- Job: top piece of a sliding weight stack in a gait trainer. It guides the stack's lifting rod and trips a limit switch near the top of the travel.
- Datum: the stack's vertical axis.
- Below: a steel weight, 106 x 128 mm, and a 20 mm lifting rod on the axis, held by an M10 eye bolt from above.
- Guides: two fixed 16 mm steel rods, 35 mm to either side along the 106 mm direction.
- On each guide rod, above the part: a rubber buffer, 36 mm across, which ends the travel.
- Switch: a domed 8 mm plunger points at the axis from one side, its tip 50.5 mm away and its middle 12 mm below the buffers; stroke 4 mm. It must be pressed before the buffers are met.
- Room: a shaft 113 x 138 mm inside.
- Load: 1,250 N upward from the rod against both buffers.
- Motion: dry, with every step, within a travel of 160 mm. Three a year.

The head slides dry on steel rods at every step, so it is acetal, milled from plate. It is 106 mm wide, like the weight below: its side stands 53 mm from the axis and presses the plunger 2.5 mm of its 4.

A square edge would catch the plunger from below. A ramp 7 mm high, 30° from the vertical, starts at 49 mm from the axis, inside the plunger's tip, and leads it onto the side, 5 mm before the head meets the buffers. Both ends have the ramp, so the head can be turned end for end. It also goes on upside down, though, and a square edge then catches the plunger: mark the ramped face TOP, and see that it lies upward when the head is fitted.

Holes of 16.5 mm run on the rods, and an 11 mm hole passes the eye bolt. The depth of 60 mm covers the 36 mm buffers. Each buffer takes 625 N at 35 mm from the axis, or 22 N m; across the middle hole, 49 x 20 mm of acetal then bears about 7 MPa. The corners have a 10 mm radius.

CAD program (OpenSCAD, mm):

```openscad
// Weight head.
// A ramp on either end leads the fall switch's plunger onto its side.

$fn = 96;

CLEAR_10 = 11;
WEIGHT = [106, 128, 100];
WEIGHT_ROD_D = 16;
WEIGHT_ROD_X = 35;
WEIGHT_HEAD_T = 20;
WEIGHT_HEAD_W = 60;
CORNER_R = 10;
HEAD_RAMP = [7, 30];  // height, angle from vertical
SIDES = [1, -1];
eps = 0.1;

module drill(d, depth) {
    translate([0, 0, -eps])
        cylinder(d = d, h = depth + 2 * eps);
}

module oblong(u, v, r) {
    offset(r = r)
        square([u - 2 * r, v - 2 * r], center = true);
}

// Wedge that cuts the ramp on side s, running on past the end and the top.
module ramp(s) {
    side = WEIGHT[0] / 2;
    high = HEAD_RAMP[0];
    slope = tan(HEAD_RAMP[1]);

    rotate([90, 0, 0])
        linear_extrude(height = WEIGHT[1], center = true)
            polygon([
                [s * (side + eps * slope), WEIGHT_HEAD_T - high - eps],
                [s * (side + eps * slope), WEIGHT_HEAD_T + eps],
                [s * (side - (high + eps) * slope), WEIGHT_HEAD_T + eps]
            ]);
}

module weight_head() {
    difference() {
        linear_extrude(height = WEIGHT_HEAD_T)
            oblong(WEIGHT[0], WEIGHT_HEAD_W, CORNER_R);

        for (s = SIDES) {
            ramp(s);
            translate([s * WEIGHT_ROD_X, 0, 0])
                drill(WEIGHT_ROD_D + 0.5, WEIGHT_HEAD_T);
        }
        drill(CLEAR_10, WEIGHT_HEAD_T);
    }
}

weight_head();
```
